Inside the carriage of a linear axis, a sealing strip of 32 x 0.1 mm steel comes down from the table and has to be laid flat on the body again. The part that does this sits on two arms of the table, whose tops are z = 0; they run from 16.5 to 25 mm either side of the middle and have M2 threads 42 apart at x = 4.6. With x = 0 at the shoulder where the arms begin, the strip slopes down outward and its upper face must be flat at z = -3.9 from x = 8.8, where magnets take over. It may not bend tighter than 35 mm radius. A sheet cover lies above at z = 2.5, with its end wall at x = 10.2. The strip slides dry at 500 mm/s, pressing with up to 14 N. There is one at each end of the carriage, 1,000 a year.

The strip must be guided from above across its whole width, without being pinched. The sole is therefore a 35 mm arc that ends level at x = 8.8, 0.6 mm above the flat strip. The magnets close that last gap, so the strip isn't squeezed against the body.

Acetal slides dry on polished steel without scratching it. At this volume it is milled: outline, ears and sole from below, then the countersinks from above.

The lip is 32.4 wide, just over the strip, and drops between the arms with 0.3 on each side. Ears 50 wide and 2.5 thick rest on the arms and bring the top level with the cover's underside, which they help to support. Countersunk M2 keep that face flush. At 9.2 long it stays 1 mm inside the cover's end wall.

CAD program (FreeCAD, mm):

```python
"""Strip presser."""

import math
import FreeCAD as App
import Part
from FreeCAD import Vector

TOP_Z = 55  # the face that the dust strip lies on
CLEARANCE = {2: 2.4, 3: 3.4, 4: 4.5}
COUNTERSINK = {2: 4.6, 3: 6.8}
RAIL_Z = 6.5  # floor of the rail's channel
STRIP_T = 0.1  # 276 MPa on the guides' radius, half of what its rounded and polished edges endure
STRIP_LIFT, STRIP_R, STRIP_SLOPE = 4.5, 35, 19  # its wave inside the carriage
GUIDE_H = 14
SADDLE_H = 30
SADDLE_Z = RAIL_Z + GUIDE_H
TABLE_Z = SADDLE_Z + SADDLE_H
NECK_L = 34
TABLE_W = 50
BRIDGE_H, BAR_H, BAR_L = 8.5, 11, 66
PRESSER_L, PRESSER_LIP_W, PRESSER_PLAY = 9.2, 32.4, 0.6  # the magnets close that last gap
PRESSER_SCREW_X, PRESSER_SCREW_SPAN = 4.6, 42


def descent(start, lift, slope, up):
    """The strip comes down by lift: where its crest bend and its foot bend begin and end (x, z), at a height above its underside."""
    sin, cos = math.sin(math.radians(slope)), math.cos(math.radians(slope))
    both, crest, foot = 2 * STRIP_R + STRIP_T, STRIP_R + up, STRIP_R + STRIP_T - up
    end = start + both * sin + (lift - both * (1 - cos)) * cos / sin
    return [(start, lift + up), (start + crest * sin, lift - STRIP_R + crest * cos), (end - foot * sin, STRIP_R + STRIP_T - foot * cos), (end, up)]


def wave(up):
    """Its descent from the middle of the carriage."""
    return descent(NECK_L / 2, STRIP_LIFT, STRIP_SLOPE, up)


PRESSER_EAR_T = BAR_H - BRIDGE_H
PRESSER_SOLE = TOP_Z + STRIP_T + PRESSER_PLAY - TABLE_Z - BRIDGE_H  # below the ears
PRESSER_ARC_X = wave(0)[-1][0] - BAR_L / 2  # where its sole starts to curve up


def arc_point(x):
    """A point of the sole's curve, on the lip's side face."""
    z = PRESSER_SOLE + STRIP_R - math.sqrt(STRIP_R**2 - (PRESSER_ARC_X - x)**2)
    return Vector(x, -PRESSER_LIP_W / 2, z)


nose = arc_point(0)
sole = arc_point(PRESSER_ARC_X)
curve = Part.Arc(sole, arc_point(PRESSER_ARC_X / 2), nose).toShape()
outline = Part.makePolygon([
    nose,
    Vector(0, -PRESSER_LIP_W / 2, 0),
    Vector(PRESSER_L, -PRESSER_LIP_W / 2, 0),
    Vector(PRESSER_L, -PRESSER_LIP_W / 2, PRESSER_SOLE),
    sole,
])
lip = Part.Face(Part.Wire([curve] + outline.Edges)).extrude(Vector(0, PRESSER_LIP_W, 0))

presser = Part.makeBox(PRESSER_L, TABLE_W, PRESSER_EAR_T, Vector(0, -TABLE_W / 2, 0))
presser = presser.fuse(lip).removeSplitter()

hole_r, sink_r = CLEARANCE[2] / 2, COUNTERSINK[2] / 2
sink_h = sink_r - hole_r  # 90 degree countersink
for side in (-1, 1):
    y = side * PRESSER_SCREW_SPAN / 2
    hole = Part.makeCylinder(hole_r, PRESSER_EAR_T + 2, Vector(PRESSER_SCREW_X, y, -1))
    sink = Part.makeCone(hole_r, sink_r, sink_h, Vector(PRESSER_SCREW_X, y, PRESSER_EAR_T - sink_h))
    presser = presser.cut(hole).cut(sink)

result = presser
Part.show(result)
```
